This wheel turns a hand-cranked dividing table by 10 degrees for each turn of its worm. Heights are below the body's top face.

- Worm: single start, right-hand, 14.84 mm pitch diameter, 3.94 mm axial pitch, 20 degree flanks, lead angle 4.8 degrees. Its axis is 30 mm from the table's axis and 16 mm down.
- The worm may shift up to 1 mm in height when the user adjusts the play.
- Table: spigot 17.97 mm; flat seat 36 mm across, 10.5 mm down; three M4 holes at 14 mm radius, 120 degrees apart, and a 4 mm pin hole at the same radius, opposite one of them.
- Pocket: 50 mm bore, floor 23 mm down.
- M4 x 12 cap screws must reach 6 mm into the table.
- Torque 8 N m, in grease.
- Quantity: 1,500 a year.

Ten degrees a turn from a single start means 36 teeth. At module 1.25 the pitch diameter is 45.2 mm and the tip 47.7 mm, which clears the 50 mm pocket.

I hob plain helical teeth straight through at the worm's 4.8 degrees. A throated wheel would spread the load better, but it needs the worm at one exact height, and this worm moves. The price is point contact under 8 / 0.0226 = 354 N, so the wheel is 42CrMo4, nitrided after hobbing, with the bore ground last. Teeth are cut 0.1 mm thin for running play.

The wheel is 11 mm wide. From its seat it ends 21.5 mm down, 1.5 mm above the pocket's floor. Screw heads therefore cannot stand out, and sit in counterbores 5 mm deep. The 6 mm left under the heads lets the screws reach 6 mm into the table. The 4 mm pin hole is there so that a pin, and not the screws' clearance, fixes the angle.

The part in FreeCAD (millimetres):

```python
"""Worm wheel. The origin is in the middle plane."""

import math
import FreeCAD as App
import Part
from FreeCAD import Vector

EDGE = 0.5
SPINDLE_D = 18
MODULE, TEETH, FLANK, HELIX, BACKLASH = 1.25, 36, 20, 4.8, 0.1
WHEEL_W = 11
WHEEL_SCREW_R = 14
WHEEL_BORE_H = 5
DOWEL_D = 4
WHEEL_D = MODULE * TEETH / math.cos(math.radians(HELIX))
WORM_LEAD = math.pi * WHEEL_D / TEETH


def polar(radius, angle):
    return Vector(radius * math.cos(math.radians(angle)), radius * math.sin(math.radians(angle)), 0)


WHEEL_SCREWS, DOWEL = [polar(WHEEL_SCREW_R, a) for a in (0, 120, 240)], polar(WHEEL_SCREW_R, 180)

# Through-hobbed helical teeth at the worm's lead angle, as tables of this class have. Each touches the worm at a point
# (1400 MPa on two teeth at 8 N m, 1800 on one), so wheel and worm are nitrided steel and run in grease
pitch, tip, root = WHEEL_D / 2, WHEEL_D / 2 + MODULE, WHEEL_D / 2 - 1.25 * MODULE
base = pitch * math.cos(math.atan(math.tan(math.radians(FLANK)) / math.cos(math.radians(HELIX))))
involute = lambda r: math.tan(math.acos(base / r)) - math.acos(base / r)
half = lambda r: math.degrees((WORM_LEAD / 2 - BACKLASH) / WHEEL_D + involute(pitch) - involute(r))
radii = [base + (tip - base) * k / 4 for k in range(5)]
twist = math.degrees(WHEEL_W * math.tan(math.radians(HELIX)) / pitch)

edges = []
for k in range(TEETH):
    a, step = 360 * k / TEETH - twist / 2, 360 / TEETH
    rise = [polar(root, a - half(base) - EDGE)] + [polar(r, a - half(r)) for r in radii[1:]]
    fall = [polar(r, a + half(r)) for r in radii[:0:-1]] + [polar(root, a + half(base) + EDGE)]
    rise_curve, fall_curve = Part.BSplineCurve(), Part.BSplineCurve()
    rise_curve.interpolate(rise)
    fall_curve.interpolate(fall)
    edges += [
        rise_curve.toShape(),
        Part.Arc(rise[-1], polar(tip, a), fall[0]).toShape(),
        fall_curve.toShape(),
        Part.Arc(fall[-1], polar(root, a + step / 2), polar(root, a + step - half(base) - EDGE)).toShape(),
    ]
gear = Part.Wire(edges)

# The profile runs straight up the axis and turns with the helix
axis = Part.Wire([Part.makeLine(Vector(0, 0, 0), Vector(0, 0, WHEEL_W))])
helix = Part.Wire(Part.makeHelix(WHEEL_W * 360 / twist, WHEEL_W, pitch).Edges)
sweep = Part.BRepOffsetAPI.MakePipeShell(axis)
sweep.setAuxiliarySpine(helix, True, 0)
sweep.add(gear)
sweep.build()
sweep.makeSolid()
wheel = sweep.shape().translated(Vector(0, 0, -WHEEL_W / 2))

bottom = Vector(0, 0, -WHEEL_W / 2)
below = Vector(0, 0, -WHEEL_W / 2 - 1)
holes = [
    Part.makeCylinder(SPINDLE_D / 2, WHEEL_W + 2, below),
    Part.makeCylinder(DOWEL_D / 2, WHEEL_W + 2, DOWEL + below),
]
for p in WHEEL_SCREWS:
    holes.append(Part.makeCylinder(4.5 / 2, WHEEL_W + 2, p + below))
    holes.append(Part.makeCylinder(7.5 / 2, WHEEL_BORE_H, p + bottom))
for hole in holes:
    wheel = wheel.cut(hole)

result = wheel
Part.show(result)
```
